Roof and mounting of a small servo. Positions in mm: x from the case's middle, z from the servo's underside.
- Rests on a panel at z 19, on 4.0 rubber bushes at 41 x 7.4, squeezed in from the ends
- Joins the 35 x 15 case below at z 16, over a lip 32.9 x 12.9 and 0.9 high
- Four 1.4 thread-forming screws come up to z 20.8, on 31.8 x 11.8
- Ball bearing 10 x 2.5 at x -6.2, from z 24.7, carrying up to 130 N sideways and the shaft's upward thrust; its 6 mm shaft passes out
- Holds the upper ends of two steel pins: 1.48 at x 1.9, to z 26.7, with 91 N; 1.18 at x 9.4, to z 25.8
- Gears on those pins need end faces at z 24.7 and 20.35; their 12.34 wheels turn in here too, up to z 20.05 at x 1.9 and z 17.55 at x 9.4
- A 12.5 wheel turns at x -6.2, up to z 24.55
- Label 7 x 11.6 x 0.2 on top; a horn turns above z 28.5
- Dry use; 200,000 yearly

Bearing, pins and mounting all meet here, so a single stiff moulding in PA6-GF30 ties them together.

The bearing sits in a housing with a wall of about 0.8 mm, on six crush ribs 0.06 mm under size. The roof backs its outer ring and is relieved over the inner one, which must turn. The shaft hole is 6.15 mm.

Both pins are pressed into sockets one percent under their diameter. The long pin bears on 1.7 mm of its socket between the lead-ins, at about 91 / (1.48 x 1.7) = 36 MPa. Ribs tie both bosses to the side walls, and the second boss hangs down to z 20.35 to give its gear an end face.

The tabs are 2 mm thick. Each 4.0 mm hole opens to the end by a 2.4 mm slot, so a bush squeezes in and stays. Pilot holes of 1.15 mm give the screws about 4 mm of full thread. A raised frame, level with the shaft boss at z 28.1, holds the label in a recess.

The model, in CadQuery:

```python
"""Top case."""

import math
import cadquery as cq

LENGTH, WIDTH, CORNER_R, WALL, EDGE_R = 35, 15, 0.7, 1, 0.25
DRAFT = 0.5
LEAN = math.tan(math.radians(DRAFT))
UPPER_SEAM = 16
SEAM_BREAK, BLEND_R, STEP_R = 0.1, 0.12, 0.5
EAVE_Z, SHOULDER_Z, SHOULDER_X = 24.5, 27.4, 9.3
STEP_X, STEP_Z = 10, 26.4
RIDGE_W, RIDGE_Z, RIDGE_TOP, RIDGE_FOOT = 13.2, 27.6, (-13.3, 13.7), (-15.2, 16.2)
BOSS_D, BOSS_Z, SHAFT_HOLE = 11.8, 28.1, 6.15
FRAME_X, FRAME_L, FRAME_Z = 7.05, 8.5, 28.1
LABEL_L = 7
LABEL_W = 11.6
LABEL_T = 0.2
LABEL_PLAY = 0.1
TAB_SPAN, TAB_Z, TAB_T, TAB_R = 47.4, 19, 2, 0.8
MOUNT_D, MOUNT_PITCH, MOUNT_SLOT, MOUNT_R = 4, (41, 7.4), 2.4, 0.3
SCREW_PITCH = (31.8, 11.8)
SCREW_HOLE, SCREW_PILOT, PILOT_TOP, COLUMN_R = 1.6, 1.15, 23.7, 1.75
LIP_T = 0.85
RIB_T = 0.95


def centres(pinion, wheel):
    return wheel[0] * (pinion[1] + wheel[1]) / 2


# Gears: module, teeth
PINION_2, WHEEL_3 = (0.3, 10), (0.3, 40)
PINION_3, OUTPUT_WHEEL = (0.4, 10), (0.4, 30)
OUTPUT_SPREAD = 0.1  # the last pair's shifts set it further apart, where it works at 22 degrees
OUTPUT_X = -6.2
MIDDLE_X = OUTPUT_X + centres(PINION_3, OUTPUT_WHEEL) + OUTPUT_SPREAD
SECOND_X = MIDDLE_X + centres(PINION_2, WHEEL_3)

GEAR_1_BORE = 1.5
GEAR_2_Z, GEAR_2_LENGTH, GEAR_2_BORE = 16.65, 3.6, 1.2
LEAD_IN = 0.15
FINE_LEAD_IN = 0.1
END_PLAY = 0.1
PIN_PLAY = 0.02
PIN_PRESS_SHARE = 0.01
PIN_BOSS_D = 3.2
LONG_PIN_D, LONG_PIN_Z, LONG_PIN_L = GEAR_1_BORE - PIN_PLAY, 12.7, 14
SHORT_PIN_D, SHORT_PIN_Z, SHORT_PIN_L = GEAR_2_BORE - PIN_PLAY, 15.8, 10
SPLINE_TOP = 32

BEARING_OUTSIDE, BEARING_WIDTH, BEARING_OUTER_LAND, BEARING_Z = 10, 2.5, 8.9, 24.7  # MR106
SEAT_PLAY = 0.04
CRUSH = 0.06
CRUSH_RIBS, CRUSH_RIB_W = 6, 0.25


def cylinder(x, z, radius, height):
    return cq.Workplane("XY", origin=(x, 0, z)).circle(radius).extrude(height)


def room_outline(z):
    """The inside of the case at this height, between the four screw columns."""
    inset = (z - UPPER_SEAM) * LEAN
    column = COLUMN_R + inset
    x, y = LENGTH / 2 - WALL - inset, WIDTH / 2 - WALL - inset
    cx, cy = SCREW_PITCH[0] / 2 - column, SCREW_PITCH[1] / 2 - column
    points = [(x, -cy), (x, cy), (cx, cy), (cx, y), (-cx, y), (-cx, cy),
              (-x, cy), (-x, -cy), (-cx, -cy), (-cx, -y), (cx, -y), (cx, -cy)]
    outline = cq.Face.makeFromWires(cq.Wire.makePolygon([cq.Vector(px, py, z) for px, py in points], close=True))
    notches = [v for v in outline.Vertices() if abs(v.X) < x - 0.01 and abs(v.Y) < y - 0.01]
    outline = outline.fillet2D(column, notches)
    corners = [v for v in outline.Vertices() if abs(v.X) > x - 0.01 or abs(v.Y) > y - 0.01]
    return outline.fillet2D(0.3, corners).outerWire()


def ribbed_seat(d, depth):
    """Its mouth lies on z = 0, and it runs upward; crush ribs grip and centre a ring or boss, and the wall carries the load."""
    ribs = cq.Workplane("XY").polarArray(d / 2, 0, 360, CRUSH_RIBS).rect(2 * CRUSH_RIB_W, CRUSH_RIB_W).extrude(depth)
    return (
        cq.Workplane("XY")
        .circle((d + SEAT_PLAY) / 2)
        .extrude(depth)
        .cut(ribs)
        .union(cylinder(0, 0, (d - CRUSH) / 2, depth))
        .union(cq.Solid.makeCone(d / 2 + LEAD_IN, d / 2 - CRUSH, 2 * LEAD_IN))
    )


def roof_block(elevation, width, blends=()):
    """A side elevation drawn out across the case, its flanks drafted from this width at the upper seam; blends are (corner, radius)."""
    foot = width / 2
    top = foot - (SPLINE_TOP - UPPER_SEAM) * LEAN
    block = cq.Workplane("XZ", origin=(0, WIDTH, 0)).polyline(elevation).close().extrude(2 * WIDTH)
    for (x, z), radius in blends:
        block = block.edges(cq.selectors.NearestToPointSelector((x, 0, z))).fillet(radius)
    flanks = (
        cq.Workplane("YZ", origin=(-TAB_SPAN, 0, 0))
        .polyline([(-foot, UPPER_SEAM), (foot, UPPER_SEAM), (top, SPLINE_TOP), (-top, SPLINE_TOP)])
        .close()
        .extrude(2 * TAB_SPAN)
    )
    return block.intersect(flanks)


def top_case_room():
    """The gear chamber: one wall inside the shoulders and the ridge."""
    end, eave = LENGTH / 2, EAVE_Z - WALL
    shoulders = [(-end, UPPER_SEAM), (end, UPPER_SEAM), (end, eave), (STEP_X - WALL / 2, STEP_Z - WALL + 0.1), (SHOULDER_X - WALL / 2, SHOULDER_Z - WALL),
                 (-SHOULDER_X + 0.2, SHOULDER_Z - WALL), (-end, eave)]
    ridge = [(RIDGE_FOOT[0] + 1.4 * WALL, EAVE_Z), (RIDGE_FOOT[1] - 1.5 * WALL, EAVE_Z - 0.4), (RIDGE_TOP[1] - WALL / 2, RIDGE_Z - WALL), (RIDGE_TOP[0] + 0.4 * WALL, RIDGE_Z - WALL)]
    return (
        roof_block(shoulders, WIDTH)
        .union(roof_block(ridge, RIDGE_W - 1.6 * WALL))
        .intersect(cq.Solid.makeLoft([room_outline(UPPER_SEAM), room_outline(RIDGE_Z)], True))
    )


def mount_openings():
    """Four holes, each with a slot to the tab's end; throats and mouths are rounded."""
    plane = cq.Workplane("XY", origin=(0, 0, TAB_Z))
    holes = plane.rarray(*MOUNT_PITCH, 2, 2).circle(MOUNT_D / 2).extrude(TAB_T)
    slots = plane.rarray(TAB_SPAN, MOUNT_PITCH[1], 2, 2).rect(TAB_SPAN - MOUNT_PITCH[0], MOUNT_SLOT).extrude(TAB_T)
    ends = plane.rarray(TAB_SPAN + MOUNT_D, 1, 2, 1).rect(MOUNT_D, WIDTH).extrude(TAB_T)
    return (
        holes.union(slots)
        .union(ends)
        .edges("|Z")
        .filter(lambda e: abs(abs(abs(e.Center().y) - MOUNT_PITCH[1] / 2) - MOUNT_SLOT / 2) < 0.01)
        .fillet(MOUNT_R)
    )


def roof_ridge():
    """The ridge with its two ramps, the shaft boss and the label frame, their edges blended."""
    ridge = [(RIDGE_FOOT[0], EAVE_Z + 0.4), (RIDGE_FOOT[1], EAVE_Z), (RIDGE_TOP[1], RIDGE_Z), (RIDGE_TOP[0], RIDGE_Z)]
    frame = (
        cq.Workplane("XY", origin=(FRAME_X, 0, SHOULDER_Z))
        .rect(FRAME_L, RIDGE_W + 2 * (RIDGE_Z - SHOULDER_Z) * LEAN)
        .extrude(FRAME_Z - SHOULDER_Z, taper=DRAFT)
        .faces(">Z")
        .edges()
        .fillet(BLEND_R)
    )
    return (
        roof_block(ridge, RIDGE_W + 2 * (RIDGE_Z - UPPER_SEAM) * LEAN)
        .edges()
        .filter(lambda e: e.Center().z > EAVE_Z + 1)
        .fillet(BLEND_R)
        .union(cylinder(OUTPUT_X, RIDGE_Z, BOSS_D / 2, BOSS_Z - RIDGE_Z))
        .faces(">Z")
        .edges()
        .fillet(EDGE_R)
        .edges("%CIRCLE")
        .filter(lambda e: e.radius() > 1 and abs(e.Center().z - RIDGE_Z) < 0.01)
        .fillet(BLEND_R)
        .union(frame)
    )


end, tab_top, roof = LENGTH / 2, TAB_Z + TAB_T, RIDGE_Z - WALL / 2
eave_x = end - (EAVE_Z - tab_top) * LEAN
tab = [(end, UPPER_SEAM), (end, TAB_Z), (TAB_SPAN / 2, TAB_Z), (TAB_SPAN / 2, tab_top), (end, tab_top), (eave_x, EAVE_Z)]
elevation = [*tab, (STEP_X, STEP_Z), (SHOULDER_X, SHOULDER_Z), (-SHOULDER_X, SHOULDER_Z), *((-x, z) for x, z in reversed(tab))]
step = [((STEP_X, STEP_Z), STEP_R), ((SHOULDER_X, SHOULDER_Z), STEP_R), ((-SHOULDER_X, SHOULDER_Z), STEP_R)]
post_z = GEAR_2_Z + GEAR_2_LENGTH + END_PLAY

# Shoulders and tabs
case = (
    roof_block(elevation, WIDTH, step)
    .edges()
    .filter(lambda e: abs(e.tangentAt(0.5).z) > 0.99 and abs(e.Center().x) > end + 1)
    .fillet(TAB_R)
    .edges()
    .filter(lambda e: abs(e.tangentAt(0.5).z) > 0.99 and abs(abs(e.Center().x) - end) < 0.1)
    .fillet(CORNER_R)
    .edges()
    .filter(lambda e: e.BoundingBox().zmin > EAVE_Z - 0.01 and (abs(e.Center().y) > 1 or abs(e.Center().x) > end - 1))
    .fillet(EDGE_R)
    .faces("<Z")
    .edges()
    .chamfer(SEAM_BREAK)
    .cut(mount_openings())
    .edges()
    .filter(lambda e: abs(e.Center().z - tab_top) < 0.01)
    .fillet(BLEND_R)
)

# Ridge, shaft boss and label frame
label = cq.Workplane("XY", origin=(FRAME_X, 0, FRAME_Z - LABEL_T)).box(
    LABEL_L + 2 * LABEL_PLAY, LABEL_W + 2 * LABEL_PLAY, LABEL_T, centered=(True, True, False)
)
case = case.union(roof_ridge()).cut(label)

# Gear chamber, with the bearing housing, two pin bosses and their ribs
housing = (
    cq.Sketch()
    .push([(OUTPUT_X, 0)])
    .circle(BEARING_OUTSIDE / 2 + LIP_T)
    .rect(BEARING_OUTSIDE / 2, WIDTH - 1.6 * WALL)
    .reset()
    .push([(MIDDLE_X, 0)])
    .circle(PIN_BOSS_D / 2)
    .rect(RIB_T, WIDTH - 1.6 * WALL)
    .reset()
    .push([(MIDDLE_X - (PIN_BOSS_D / 2 + WALL) / 2, 0)])
    .rect(PIN_BOSS_D / 2 + WALL, 2 * RIB_T)
    .reset()
    .push([((MIDDLE_X + SECOND_X) / 2, 0)])
    .rect(SECOND_X - MIDDLE_X, RIB_T)
    .reset()
    .clean()
)
post = cq.Solid.makeCone(
    PIN_BOSS_D / 2, PIN_BOSS_D / 2 + (roof - post_z) * LEAN, roof - post_z, cq.Vector(SECOND_X, 0, post_z)
)
rib_plane = cq.Workplane("XY", origin=(SECOND_X, 0, STEP_Z))
case = (
    case.cut(top_case_room())
    .union(cq.Workplane("XY", origin=(0, 0, BEARING_Z)).placeSketch(housing).extrude(roof - BEARING_Z))
    .union(post)
    .union(rib_plane.rect(RIB_T, WIDTH - 1.4 * WALL).extrude(post_z + WALL / 2 - STEP_Z, taper=DRAFT))
    .union(rib_plane.rect(RIB_T, RIDGE_W - WALL).extrude(roof - STEP_Z))
)

# Bearing seat, relieved over the inner ring; pin sockets; pilot holes
case = (
    case.cut(ribbed_seat(BEARING_OUTSIDE, BEARING_WIDTH).translate((OUTPUT_X, 0, BEARING_Z)))
    .cut(cylinder(OUTPUT_X, BEARING_Z, BEARING_OUTER_LAND / 2, BEARING_WIDTH + 0.1))
    .cut(cylinder(OUTPUT_X, BEARING_Z, SHAFT_HOLE / 2, BOSS_Z - BEARING_Z))
)
for x, d, mouth, pin_top in ((MIDDLE_X, LONG_PIN_D, BEARING_Z, LONG_PIN_Z + LONG_PIN_L), (SECOND_X, SHORT_PIN_D, post_z, SHORT_PIN_Z + SHORT_PIN_L)):
    socket_r = d * (1 - PIN_PRESS_SHARE) / 2
    case = case.cut(cylinder(x, mouth, socket_r, pin_top - mouth))
    case = case.cut(cq.Solid.makeCone(socket_r + FINE_LEAD_IN, socket_r, LEAD_IN, cq.Vector(x, 0, mouth)))

pilot = cylinder(0, UPPER_SEAM, SCREW_PILOT / 2, PILOT_TOP - UPPER_SEAM).union(
    cq.Solid.makeCone(SCREW_HOLE / 2, SCREW_PILOT / 2, 0.4, cq.Vector(0, 0, UPPER_SEAM))
)
for x in (-SCREW_PITCH[0] / 2, SCREW_PITCH[0] / 2):
    for y in (-SCREW_PITCH[1] / 2, SCREW_PITCH[1] / 2):
        case = case.cut(pilot.translate((x, y, 0)))

result = case
```
